The ceiling of our wet bench is lowered in as one unit, with fan filter, lamp and air screen. It weighs about 46 kg. Along each side wall it needs a support, which takes half of that, 230 N.

Heights from the room's floor: the ceiling's underside is at 1780; the slotted air screen hangs below it, underside at 1733. The fan blows into the space between, and hardly any air may slip past the screen's side edges, which are 20.5 from the walls.

Behind the cabinet's front, a partition stands at 1100. A door track fixed to the ceiling comes down with it and reaches back to 55. The ceiling is 10 thick and has holes for M5 x 20 screws at 120, 570 and 1040, 10 from each wall.

The walls are polypropylene. Acid fumes are possible. The same piece should fit left and right: 24 a year.

Two jobs fall on the same line along the wall: holding up the ceiling and closing the side of the air space. One bar does both.

It is polypropylene, 20 wide, 47 high and 1042.5 long, sawn from bar and welded to the wall of the same plastic.

- **Height:** 47 reaches from the ceiling down to the screen's underside. A bar only 20 high would carry the load too, but would leave a gap 20.5 wide beside the screen, where air would fall without being spread.
- **Width:** 20 leaves 0.5 to the screen, so it passes on its way down.
- **Length:** from the partition to 57.5 behind the front, 2.5 short of the door track that comes down past its end.
- **Threads:** three M5, 20 deep, in the middle of the top face. The screws enter by 10. The holes are blind, so no air leaks through them, and the bar fits either side.

CAD program (CadQuery, mm):

```python
"""Ceiling ledge. x = 0 is the cabinet's front, with the partition toward -x; y = 0 is the bar's middle; z = 0 is the ceiling's underside, not the floor."""

import cadquery as cq

WALL = 10
FRONT = -WALL
HEADER_Z = 1733
TOP_TRACK_W = 45
LEDGE = 20
PARTITION_X = -1100
CEILING_Z = 1780
TRACK_ROOM = 2.5  # the top track comes down past the ends of the ceiling's ledges
CEILING_SCREW_X = (-120, -570, -1040)

length = FRONT - TOP_TRACK_W - TRACK_ROOM - PARTITION_X
height = CEILING_Z - HEADER_Z

result = (
    cq.Workplane("XY", origin=(PARTITION_X, -LEDGE / 2, -height))
    .box(length, LEDGE, height, centered=False)
    .faces(">Z")
    .workplane(origin=(0, 0, 0))
    .pushPoints([(x, 0) for x in CEILING_SCREW_X])
    .hole(5, LEDGE)
)
```
